- Body of a small walking robot: joins two legs, a battery, a sensor and a back plate. 200 a year, handled by pupils, indoors.
- Datum: underside, on the midline, above the hip axes. x sideways, y rearward, z up.
- Below: two flat leg mounts, M3 at x ±36.5, y 10.1 and at x ±28.25, y 1.85 and 18.35.
- Behind: a plate whose front face is at y 40, M3 at x ±9, z 20. Its screws are driven from the front.
- In front: a sensor on 5 mm spacers that end at y -11, M3 at (x -20.3, z 6.75) and (20.3, 23.25). Its lead, with a 7.8 x 4.5 mm plug, leaves rearward at x 0, z 6.5.
- On top: a battery in a cradle 58 mm long and 48.6 mm deep, centred near y 14.5. Two lugs on the cradle, 40.4 mm apart, embrace the rear wall and hold it sideways. Its front is set back 2.7 mm between the ends, for the sensor's lower nut and lead. A 15 mm strap passes below, at y -1 and 33. Nothing may stand up under it.
- Screws for legs and back plate: countersunk M3 with a small head, 4 mm and 90 degrees. The usual 5.5 mm head would stand at least 0.6 mm out of the sheet.
- Standing on one leg, 9 N hangs 48 mm inward of its mount.

The tray has to offer one level mounting face and two upright ones, so one folded sheet does it: 1 mm stainless, laser-cut, with a front and a rear wall bent up. The walls stand 49 mm apart inside, which takes the cradle with 0.2 mm each side, and they stiffen the floor between the legs.

The floor is 76 mm wide. The outer leg screws at x 36.5 would break out of that edge, so a lobe on each side carries the floor out to 41.5. All eight screws through floor and rear wall are countersunk from inside, which leaves the battery a flat bed.

The front wall is 25 mm high, but 26.5 behind the sensor: its upper hole ends at 24.85 and would otherwise have almost no metal above it. A 10 x 7 mm window passes the sensor's plug. Two 6 mm holes let a screwdriver through to the rear screws. Two 18 x 2 mm slots take the strap.

The model, in FreeCAD:

```python
"""Body tray. The eight screws for legs and back plate are countersunk from inside and lie flush; only the sensor's two nuts and its lead with the tie stand out in there."""

import FreeCAD as App
import Part
from FreeCAD import Vector

T = 1  # stainless sheet
KNUCKLE = 2 * T  # outside radius of a bend: inside it is one thickness
M3_CLEAR = 3.2
COUNTERSINK = 4.3
PATTERN = 16.5  # circle of the four-hole pattern that all brackets and horns share
HALF = PATTERN / 2
CASE_L = 40.4
AXIS_END = 10.1  # hip servo's output from the lead end of its case
OFFSET = CASE_L / 2 - AXIS_END  # output from the case's middle
HORN_TOP = 19
FORK_W = 54
ROW_1 = 5  # face of the servo's ears to the first row of holes in its holder
ROW_2 = ROW_1 + HALF
TRIANGLE = [(0, ROW_1), (-HALF, ROW_2), (HALF, ROW_2)]  # the three that hold a hip servo's holder on the tray
EDGE_R = 1
LEG_GAP = 15
EAR_X = LEG_GAP / 2 + FORK_W - T - HORN_TOP
SENSOR_UP = 15  # its middle above the deck
SENSOR_HOLES = [(-20.3, -8.25), (20.3, 8.25)]
TRAY_W, TRAY_H, TRAY_FRONT, TRAY_R = 76, 25, -11, 2
TRAY_REAR, REAR_WALL_W = 40, 40
CREST_W, CREST_H = 47, 26.5  # the front wall behind the sensor
PORT_W, PORT_H, PORT_UP = 10, 7, 8  # window behind the sensor's pins: their joints lie open, and the lead's plug passes it
ACCESS_HOLE = 6  # in the front wall, for the back screws' driver and then the sensor lead's tie
LOBE_W, LOBE_R = 16, 3  # floor under the outer holder screws
TRAY_HOLES = [(s * (EAR_X - v), OFFSET + u) for s in (-1, 1) for u, v in TRIANGLE]
BACK_SCREW_X, BACK_SCREW_UP = 9, 20
CELL_D = 14.5
SLEEVE = 0.2
PACK_W = 3 * CELL_D + 2 * SLEEVE
STRAP_W, STRAP_T = 15, 1  # over the pack and under the tray's floor, between the hips
PACK_Y = TRAY_REAR - T - STRAP_T - PACK_W / 2
STRAP_SLOT, STRAP_PITCH = (STRAP_W + 3, 2), 34


def upright(wide, low, high, y, r, all_round=False):
    """A sheet across the tray from y to y + T, with its top corners or all four rounded."""
    sheet = Part.makeBox(wide, T, high - low, Vector(-wide / 2, y, low))
    corners = [e for e in sheet.Edges if abs(e.CenterOfMass.y - y - T / 2) < 1e-4]
    if not all_round:
        corners = [e for e in corners if e.CenterOfMass.z > (low + high) / 2]
    return sheet.makeFillet(r, corners)


def bend(wide, face, inward):
    """The quarter round between the floor and a wall with that outer face."""
    centre = Vector(-wide / 2, face + inward * KNUCKLE, KNUCKLE)
    side = Vector(0, -inward, 0)
    down = Vector(0, 0, -1)
    middle = (side + down) * 0.5 ** 0.5
    inside = KNUCKLE - T
    section = Part.Wire([
        Part.Arc(centre + side * KNUCKLE, centre + middle * KNUCKLE, centre + down * KNUCKLE).toShape(),
        Part.LineSegment(centre + down * KNUCKLE, centre + down * inside).toShape(),
        Part.Arc(centre + down * inside, centre + middle * inside, centre + side * inside).toShape(),
        Part.LineSegment(centre + side * inside, centre + side * KNUCKLE).toShape(),
    ])
    return Part.Face(section).extrude(Vector(wide, 0, 0))


def slot(length, width, y):
    """A slot along x through the floor."""
    r = width / 2
    x = length / 2 - r
    outline = Part.Wire([
        Part.LineSegment(Vector(-x, y - r, 0), Vector(x, y - r, 0)).toShape(),
        Part.Arc(Vector(x, y - r, 0), Vector(x + r, y, 0), Vector(x, y + r, 0)).toShape(),
        Part.LineSegment(Vector(x, y + r, 0), Vector(-x, y + r, 0)).toShape(),
        Part.Arc(Vector(-x, y + r, 0), Vector(-x - r, y, 0), Vector(-x, y - r, 0)).toShape(),
    ])
    return Part.Face(outline).extrude(Vector(0, 0, T))


def countersunk(point, direction):
    """An M3 screw's hole through the sheet, with its 90 degree countersink at the point."""
    sink = (COUNTERSINK - M3_CLEAR) / 2
    head = Part.makeCone(COUNTERSINK / 2, M3_CLEAR / 2, sink, point, direction)
    shank = Part.makeCylinder(M3_CLEAR / 2, T - sink, point + direction * sink, direction)
    return head.fuse(shank)


def tray_front():
    """The front wall above its bend."""
    wall = upright(TRAY_W, KNUCKLE, TRAY_H, TRAY_FRONT, TRAY_R)
    wall = wall.fuse(upright(CREST_W, KNUCKLE, CREST_H, TRAY_FRONT, EDGE_R)).removeSplitter()
    wall = wall.cut(upright(PORT_W, PORT_UP - PORT_H / 2, PORT_UP + PORT_H / 2, TRAY_FRONT, TRAY_R, all_round=True))
    holes = [(x, SENSOR_UP + up, M3_CLEAR / 2) for x, up in SENSOR_HOLES]
    holes += [(x, BACK_SCREW_UP, ACCESS_HOLE / 2) for x in (-BACK_SCREW_X, BACK_SCREW_X)]
    for x, z, r in holes:
        wall = wall.cut(Part.makeCylinder(r, T, Vector(x, TRAY_FRONT, z), Vector(0, 1, 0)))
    return wall


def tray_rear():
    return upright(REAR_WALL_W, KNUCKLE, TRAY_H, TRAY_REAR - T, TRAY_R)


def tray_floor():
    """The floor between the two bends."""
    front, rear = TRAY_FRONT + KNUCKLE, TRAY_REAR - KNUCKLE
    floor = Part.makeBox(TRAY_W, rear - front, T, Vector(-TRAY_W / 2, front, 0))
    floor = floor.makeFillet(LOBE_R, [
        e for e in floor.Edges
        if abs(e.CenterOfMass.z - T / 2) < 1e-4 and abs(e.CenterOfMass.y - rear) < 1e-4
    ])
    lobes = Part.makeBox(2 * EAR_X, LOBE_W, T, Vector(-EAR_X, OFFSET - LOBE_W / 2, 0))
    lobes = lobes.makeFillet(LOBE_R, [e for e in lobes.Edges if abs(e.CenterOfMass.z - T / 2) < 1e-4])
    floor = floor.fuse(lobes).removeSplitter()
    for s in (-1, 1):
        floor = floor.cut(slot(*STRAP_SLOT, PACK_Y + s * STRAP_PITCH / 2))
    return floor


tray = tray_floor().multiFuse([
    bend(TRAY_W, TRAY_FRONT, 1),
    tray_front(),
    bend(REAR_WALL_W, TRAY_REAR, -1),
    tray_rear(),
]).removeSplitter()
for x, y in TRAY_HOLES:
    tray = tray.cut(countersunk(Vector(x, y, T), Vector(0, 0, -1)))
for x in (-BACK_SCREW_X, BACK_SCREW_X):
    tray = tray.cut(countersunk(Vector(x, TRAY_REAR - T, BACK_SCREW_UP), Vector(0, 1, 0)))

result = tray.removeSplitter()
Part.show(result)
```
